A steel jaw lowers and raises one nozzle unit at a time by a hardened roller, 4 mm across and 2 mm wide. This piece is the lower side of the jaw's slot: the roller rolls onto it from a fixed track and is lifted by it. Measured outward from the nozzle axis, the roller spans 8 to 10 mm, and the post behind it ends at 7.7 mm. The jaw's flat underside is 7.6 mm wide, begins at 11.8 mm and has two M1.6 threads at 14.7 and 18.3 mm. The track's gap, in which the piece must move freely, is 8 mm wide. Lifting a 7 g unit at up to 700 m/s² loads it with up to 5 N, many times a minute. One per head makes 1,000 a year.

The roller needs a hard, flat face, and hard-rolled 301 strip comes with one. Laser cutting gives the outline, and the face needs no further machining. But the rollers come on over the two long edges, where the laser leaves a burr and a sharp corner, so these are deburred and stoned to a radius of about 0.1 mm.

It is a plain rectangle, 12.7 x 7.6 mm, which leaves 0.2 mm on either side in the track's gap. It starts at 8.3 mm, clear of the post by 0.6 mm, and still carries 1.7 mm of the roller's width.

Thickness is 1.5 mm. The roller pulls the free end away from the jaw, and the weakest section is at the first screw hole: 5 N x 5.6 mm / (5.8 x 1.5²/6) = 13 MPa. Stress is no issue, and it bends by less than 0.001 mm, so the roller stays level with the track. Two 1.8 mm holes take the M1.6 screws. Their play of 0.1 mm all round would let the plate turn by 3° and its free end stray by 0.46 mm, into the track, so its long sides are set flush with the jaw's before the screws are tightened. The corners are rounded by 0.3 mm.

CAD program (OpenSCAD, mm):

```openscad
/* Jaw plate. x is the distance from the nozzle axis less 35 mm; the top face lies against the jaw and carries the roller. */

$fn = 96;

eps = 0.01;

CLEAR = 1.8;  // M1.6

Z_AT = 35;
ROLLER_IN = 8;
RACE_GAP = 8;
JAW_W = RACE_GAP - 0.4;
JAW_TIP = ROLLER_IN + 0.3 - Z_AT;
JAW_PLATE_END = -14;
JAW_PLATE_T = 1.5;
JAW_PLATE_R = 0.3;
JAW_THREADS = [-20.3, -16.7];


module rounded_box(x0, x1, y0, y1, radius) {
    offset(r = radius)
        offset(delta = -radius)
            translate([x0, y0])
                square([x1 - x0, y1 - y0]);
}


difference() {
    linear_extrude(JAW_PLATE_T)
        rounded_box(JAW_TIP, JAW_PLATE_END, -JAW_W / 2, JAW_W / 2, JAW_PLATE_R);

    for (x = JAW_THREADS)
        translate([x, 0, -eps])
            cylinder(d = CLEAR, h = JAW_PLATE_T + 2 * eps);
}
```
